A bare radar board measures a quadcopter's height above a power line. It needs a stiff backing between itself and the belly, which also leads its cable upward without chafing.
- Datum: the radar's centre on its back face; x aft, y to the right, in mm.
- Radar: 26 along x, 30 along y, 12 g, 3.5 thick at the screws, with four M2 holes at (±10, ±11.5).
- Above: four hexagon standoffs on the same pattern, 4 across flats, with M2 threads 3.5 deep. M2 x 8 screws come from below through everything.
- Cable: leaves the radar's front edge at y 6 and turns up toward the belly. Its plug, 6.6 x 1.55, must pass.
- The camera's mount begins 24 ahead of the datum.
- The radar faces down, and nothing may cover it.
- Build 20 a year, as light as practical.

Everything here lies in one plane, so a flat laser-cut blank does the job with no bends and no tooling. I choose 1.5 mm 6061-T6, black anodised: stiff behind the thin board, and about 4 g.

The thickness also suits the screws. An M2 x 8 passes 3.5 mm of radar and 1.5 mm of plate, which leaves 3 mm in a 3.5 mm thread. Four 2.4 mm holes match the radar and the standoffs.

The plate is 30 mm wide like the radar and ends flush with its rear edge. At the front it runs 9 mm past the board, to 22 mm from the centre, still clear of the camera's mount. That tongue has an 11 x 4.5 mm slot across it at y 6, in line with the cable. A silicone grommet with 1 mm walls covers the cut edge and leaves 9 x 2.5 mm, enough for the plug. The corners are rounded to 2 mm.

The model, in CadQuery:

```python
"""Radar plate."""

import cadquery as cq

SIDES = (-1, 1)
M2_CLEAR = 2.4
RADAR_W = 30
RADAR_HOLES = [(x * 10, y * 11.5) for x in SIDES for y in SIDES]
PLATE_FROM, PLATE_TO, PLATE_T, PLATE_R = -22, 13, 1.5, 2  # from the radar's middle
PLATE_SLOT, PLATE_SLOT_L, PLATE_SLOT_W = (-16.5, 6), 11, 4.5

plate = (
    cq.Workplane("XY")
    .center((PLATE_FROM + PLATE_TO) / 2, 0)
    .rect(PLATE_TO - PLATE_FROM, RADAR_W)
    .extrude(PLATE_T)
    .edges("|Z")
    .fillet(PLATE_R)
)
holes = cq.Workplane("XY").pushPoints(RADAR_HOLES).circle(M2_CLEAR / 2).extrude(PLATE_T)
slot = (
    cq.Workplane("XY")
    .center(*PLATE_SLOT)
    .slot2D(PLATE_SLOT_L, PLATE_SLOT_W, 90)
    .extrude(PLATE_T)
)

result = plate.cut(holes).cut(slot)
```
